Two fanless computers ride inside the skirt of an indoor robot, and need a shelf between its four posts. From the shelf's centre, with y ahead, the posts' inner faces stand at x = ±82.5 mm, and each post has a cross hole for an M4 screw at y = ±40, 16 mm below the shelf's top. One M8 screw in a 9 mm hole holds each end of a post, so until these are tight the post can shift 0.5 mm any way. The skirt leaves room to y = ±118. The first computer, 100 mm along y, 0.75 kg and 18 W, is centred at y = −62 with M3 foot holes at ±62 by ±25 mm. The second, 84 mm along y, 0.38 kg and 10 W, is centred at y = 68 with holes at ±62 by ±28 mm. Screws can be driven only from above and from outside the posts. Yearly need: 600.

The computers weigh only 11 N together but give off 28 W with no fan of their own, so I want a shelf that also spreads heat. That favours bare aluminium: 3 mm 5052, which folds without cracking, cut by laser.

It is a flat top with a rim, 26 mm deep, folded down along each side. The rims stiffen the sheet and bring its fixings to the posts. Outside they measure 164.9 mm, 0.05 mm short of the posts on each side. Folding holds that width only to about ±0.3 mm, so a wide shelf would jam between fixed posts. The posts' M8 screws therefore stay loose while the shelf slides in. Its own screws then draw posts and rims together without bending anything, and the M8 screws are tightened last. The widest shelf asks each post to give 0.1 mm and the narrowest 0.2 mm, of the 0.5 mm it has.

Each rim has two pressed-in M4 clinch nuts, since no hand can hold a nut behind it. The eight foot holes are tapped M3 straight into the sheet, where 3 mm gives six turns. A length of 228 mm holds both cases and stays 4 mm clear of the skirt at each end.

The model, in CadQuery:

```python
"""Computer shelf."""

import cadquery as cq

SIDES = (-1, 1)
SHEET = 3
CLINCH_HOLE = {3: 4.2, 4: 5.4, 5: 6.4}
POSTS = [(s * 95, t * 40) for s in SIDES for t in SIDES]
POST = 25
SHELF_LONGS = (260, 228)
SHELF_RIM = 26
SHELF_HALF, SHELF_BOLT = POSTS[-1][0] - POST / 2, 16
# a case's place on a shelf, and the holes in its 2 mm foot
NAVIGATOR = ((0, -62), [(s * 62, t * 25) for s in SIDES for t in SIDES])
SCREEN_COMPUTER = ((0, 68), [(s * 62, t * 28) for s in SIDES for t in SIDES])


def about(centre, spots):
    return [(centre[0] + u, centre[1] + v) for u, v in spots]


def block(half, long, top, r):
    return (
        cq.Workplane("XY", origin=(0, 0, -SHELF_RIM))
        .box(2 * half, long, SHELF_RIM + top, centered=(True, True, False))
        .edges("|Y and >Z")
        .fillet(r)
    )


def shelf(long, *units):
    half = SHELF_HALF - 0.05
    body = block(half, long, 0, 2 * SHEET).cut(block(half - SHEET, long, -SHEET, SHEET))
    bolts = (
        cq.Workplane("YZ")
        .pushPoints([(y, -SHELF_BOLT) for _, y in POSTS[:2]])
        .circle(CLINCH_HOLE[4] / 2)
        .extrude(SHELF_HALF, both=True)
    )
    ears = (
        cq.Workplane("XY")
        .pushPoints([spot for at, ears in units for spot in about(at, ears)])
        .circle(3 / 2)
        .extrude(2 * SHEET, both=True)
    )
    return body.cut(bolts).cut(ears)


result = shelf(SHELF_LONGS[1], NAVIGATOR, SCREEN_COMPUTER)
```
